Guard rails round a ship's transfer deck stand just outside the floor's edge. Each rail tube needs a foot that holds it there.

Datum: the rail's axis, x outward. The tube is 45 mm in diameter and stands on the foot's upper face. The frame's underside is level with that face. At deck corners its outer corner is at x = −30 and its inner one at x = −91. At the corners between, one or two tubes stand on the foot instead, at x = −9 and 49 mm to either side.

Guards are loaded with 300 N per metre at the top rail, 1400 mm above the foot, with posts up to 900 mm apart. People may brush against it from below. Salt spray; everything is welded. 156 a year, all alike please.

A flat plate under the frame's edge does it: the frame sits on the inner part, the tube on the outer. One size serves a single tube and a pair.

The plate is 160 × 180 mm, from x = −125 to 35. Inward it passes the frame's inner corner by 34 mm, so it can be welded on both sides. Outward it leaves 12 mm beyond the tube for a weld all round. On the inner side tube and frame are only 7 mm apart, too narrow for a torch, so the tube is welded to the foot before the foot goes under the frame. The frame's outer weld then stops at either side of the tube, and the gap behind the tube is filled with sealant. A post's 378 N m (see below) pull on that weld with 6.2 kN, over the frame's 61 mm; 50 mm of weld with a 3 mm throat bear this at 41 MPa. A pair of tubes reaches 72 mm from the middle, inside the half-width of 90 mm.

A post takes 300 N/m × 0.9 m × 1.4 m = 378 N m. So close to the frame, the tube can't spread this over the foot's full width. But even a strip of 15 mm S355 only as wide as the tube, 45 mm, has a modulus of 1688 mm³, so bending gives at most 224 MPa. With a factor of 1.5 that is 336 MPa, still under the yield point of 355 MPa.

Corners are rounded to 25 mm and cut edges broken by 0.3 mm. There are no holes to drill or to rust.

The part in build123d (millimetres):

```python
"""Rail foot."""

from build123d import *

EDGE_BREAK = 0.3  # on the cut edges that hands and paint meet
RAIL_D = 45
RAIL_FOOT = (160, 180)
RAIL_FOOT_T = 15


def break_edges(piece):
    """Breaks the cut edges on the lowest and the highest face of the piece being built."""
    levels = piece.edges().group_by(Axis.Z)
    chamfer(levels[0] + levels[-1], EDGE_BREAK)


with BuildPart() as foot:
    with BuildSketch(), Locations((RAIL_D - RAIL_FOOT[0] / 2 - 10, 0)):
        RectangleRounded(*RAIL_FOOT, 25)
    extrude(amount=RAIL_FOOT_T)
    break_edges(foot)

result = foot.part
```
